One axis of a microscope stage is moved by a ball nut that must be tied to the fixed base. From the screw's axis, x along it, y toward the base, z up: the nut has a 12 mm body, 11.5 mm long, and a flange, 24 mm wide and cut to 16 mm high, facing −x at x 8 with two M3 screws at y ±9. The drive is offered up from below with its nut on. The base's underside is at z 18.1, with M3 threads at x 0 and 8 and 3 mm dowels at x −5 and 13, all at y 37. Between them the way leads through a slit from z 10.5 to 17.5, over a cover's wall at y 17 to 18 and under a rail at y 12 to 28. At the ends of travel, 26.5 mm each way, two 5 mm stop pins at y 17 must meet the link; they hang from the rail down to z 14 and stand at x −37 and 45 at mid travel. Near the screw, out to y 11, a bearing block's foot passes at z 14.5 and its screw heads at z 11.5. Switch plungers at y −12.1, z −6.4 must be pressed 0.8 to 2.1 mm. Thrust reaches 560 N; normal drag is about 1.3 N and should bend it well under 1 µm. 300 a year.

I mill the whole path from one piece of 6061-T6, since every joint would add give. The nut sits in a saddle open below, 12.4 mm wide, so it can find the screw's line before its flange is tightened.

From the saddle a riser leads up to a flat blade, 24 mm wide and 6 mm thick, with 0.5 mm above and below it in the slit. Its two edges meet the stop pins over 3 mm of height. The blade ends in a pad 1.1 mm higher, which meets the base.

At the pad's edge, full thrust bends the blade with 560 × 29.5 = 16,500 N mm, or 29 MPa, and twisting adds about 32 MPa of shear. Stiffness matters more. Thrust acts 14 mm below the blade's middle and twists its 13 mm free length by about 0.07 µm a newton, so normal drag moves it about 0.1 µm.

The far side of the saddle is a cam at y −13.5 that presses the plungers 1.4 mm, with a 4 mm ramp at each end.

CAD program (build123d, mm):

```python
"""Y link. Carries the Y ball nut and presses its switches; a riser and a flat blade reach over the cover's wall to a pad on the base plate."""

from typing import NamedTuple
from build123d import *

END_BOTTOM = -17
BASE_TOP, BASE_THICK = -15.9, 5.5
BASE_BOTTOM = BASE_TOP - BASE_THICK
DOWEL = 3
SLIP = 0.03
MOUTH = 0.6
DOWEL_SLIP = DOWEL + SLIP
DOWEL_MOUTH = DOWEL + MOUTH
AXIS_OFF = 22.5
Y_AXIS_Z = END_BOTTOM - AXIS_OFF
NUT_BODY = 12
NUT_HOLE_SPAN = 18
BRACKET_LENGTH, BRACKET_LOW, BRACKET_HIGH, CAM_OFF, RAMP_LENGTH, RAMP_RISE = 16, -8, 11, 13.5, 4, 1.8
NUT_SEAT = NUT_BODY + 0.4  # the nut finds the screw's line before its flange is tightened
ARM_HOLE_SPAN = 8
DRIVE_DOWEL_SPAN = 18
LINK_WIDTH, LINK_END, LINK_PAD, LINK_HOLE, LINK_RELIEF = 24, 42, 29.5, 37, 1.1  # the Y link's blade, across from the screw
LINK_SIDE, RISER_INNER, RISER_OUTER, RISER_LOW = 12.3, 11.5, 16.5, 5.5
LINK_TOP, LINK_SHIFT = BASE_BOTTOM - Y_AXIS_Z, (LINK_WIDTH - BRACKET_LENGTH) / 2
PITCH = {1.6: 0.35, 2: 0.4, 2.5: 0.45, 3: 0.5, 4: 0.7}
DRILL_POINT = 0.3  # of the diameter, at 118 degrees
CLEAR = {2: 2.4, 2.5: 2.9, 3: 3.4, 4: 4.5}
MINUS_X = (-1, 0, 0)
UP = (0, 0, 1)
DOWN = (0, 0, -1)
HANGING = (Align.CENTER, Align.CENTER, Align.MAX)


class Holes(NamedTuple):
    """Like holes in one face: drilled, reamed or tapped, with a counterbore (d, depth) or a countersink (d)."""

    name: str
    at: list
    along: tuple
    d: float
    depth: float
    kind: str = "drill"
    blind: bool = False
    counterbore: tuple = None
    countersink: float = None

    @property
    def core(self):
        """The drill that goes before the tap or reamer."""
        return round(self.d - {"tap": PITCH.get(self.d), "ream": self.d - round(self.d) + 0.2, "drill": 0}[self.kind], 2)

    @property
    def drilled(self):
        """How deep the drill's full diameter goes in a blind hole."""
        return self.depth + self.blind * (2 * PITCH[self.d] if self.kind == "tap" else 0.6)


def facing(point, way):
    """A place at point with its z axis along way."""
    return Plane(origin=point, z_dir=way).location


def drill(patterns):
    """Cuts hole patterns into the part being built."""
    for holes in patterns:
        with Locations(*[facing(point, -Vector(holes.along)) for point in holes.at]):
            if holes.counterbore:
                CounterBoreHole(holes.d / 2, holes.counterbore[0] / 2, holes.counterbore[1], holes.depth)
            elif holes.countersink:
                CounterSinkHole(holes.d / 2, holes.countersink / 2, holes.depth, 90)
            else:
                Hole(holes.d / 2, holes.depth)
            if holes.blind:
                Hole(holes.core / 2, holes.drilled)
                with Locations((0, 0, -holes.drilled)):
                    Cone(0, holes.core / 2, DRILL_POINT * holes.core, align=HANGING, mode=Mode.SUBTRACT)


def row(count, pitch):
    """Evenly spaced places about zero."""
    return [(k - (count - 1) / 2) * pitch for k in range(count)]


def slab(x0, x1, y0, y1, z0, z1, mode=Mode.ADD):
    """Adds a box between six faces to the part being built."""
    with Locations(((x0 + x1) / 2, (y0 + y1) / 2, (z0 + z1) / 2)):
        Box(abs(x1 - x0), abs(y1 - y0), abs(z1 - z0), mode=mode)


def level(sketch, z):
    return Plane.XY.offset(z) * sketch


DRIVE_DOWELS = row(2, DRIVE_DOWEL_SPAN)
NUT_HOLES = Holes("nut screw holes", [(BRACKET_LENGTH / 2, y, 0) for y in row(2, NUT_HOLE_SPAN)], MINUS_X, 3, 7.5, "tap", True)  # open toward +x, where the nut's flange bears
LINK_HOLES = [
    NUT_HOLES,
    Holes("screw holes", [(LINK_SHIFT + x, LINK_HOLE, LINK_TOP) for x in row(2, ARM_HOLE_SPAN)], DOWN, CLEAR[3], LINK_TOP - BRACKET_HIGH),
    Holes("dowel holes", [(LINK_SHIFT + x, LINK_HOLE, LINK_TOP) for x in DRIVE_DOWELS], DOWN, DOWEL_SLIP, LINK_TOP - BRACKET_HIGH, "ream", countersink=DOWEL_MOUTH),
]
SADDLE_END = BRACKET_LENGTH / 2
CAM = [(-SADDLE_END, RAMP_RISE - CAM_OFF), (RAMP_LENGTH - SADDLE_END, -CAM_OFF), (SADDLE_END - RAMP_LENGTH, -CAM_OFF), (SADDLE_END, RAMP_RISE - CAM_OFF)]


def nut_saddle():
    """Cuts the nut's seat into the part being built; it is open below, so that it goes over the nut of a finished drive."""
    slab(-SADDLE_END, SADDLE_END, -NUT_SEAT / 2, NUT_SEAT / 2, BRACKET_LOW, NUT_SEAT / 2, Mode.SUBTRACT)


BLADE_END = LINK_WIDTH - SADDLE_END


def link_plan():
    with BuildSketch() as plan:
        Polygon(*CAM, (SADDLE_END, RISER_INNER), (BLADE_END, RISER_INNER), (BLADE_END, LINK_END), (-SADDLE_END, LINK_END), align=None)
    return plan.sketch


with BuildPart() as link:
    extrude(level(link_plan(), BRACKET_LOW), LINK_TOP - BRACKET_LOW, dir=UP)
    slab(-SADDLE_END, BLADE_END, -CAM_OFF, LINK_PAD, LINK_TOP - LINK_RELIEF, LINK_TOP, Mode.SUBTRACT)  # clear of the rail
    slab(-SADDLE_END, BLADE_END, -CAM_OFF, RISER_INNER, BRACKET_HIGH, LINK_TOP, Mode.SUBTRACT)  # clear of the bearing block's foot
    slab(-SADDLE_END, BLADE_END, RISER_OUTER, LINK_END, BRACKET_LOW, BRACKET_HIGH, Mode.SUBTRACT)
    slab(-SADDLE_END, BLADE_END, LINK_SIDE, RISER_OUTER, BRACKET_LOW, RISER_LOW, Mode.SUBTRACT)
    slab(SADDLE_END, BLADE_END, RISER_INNER, LINK_SIDE, BRACKET_LOW, RISER_LOW, Mode.SUBTRACT)
    nut_saddle()
    drill(LINK_HOLES)

result = link.part
```
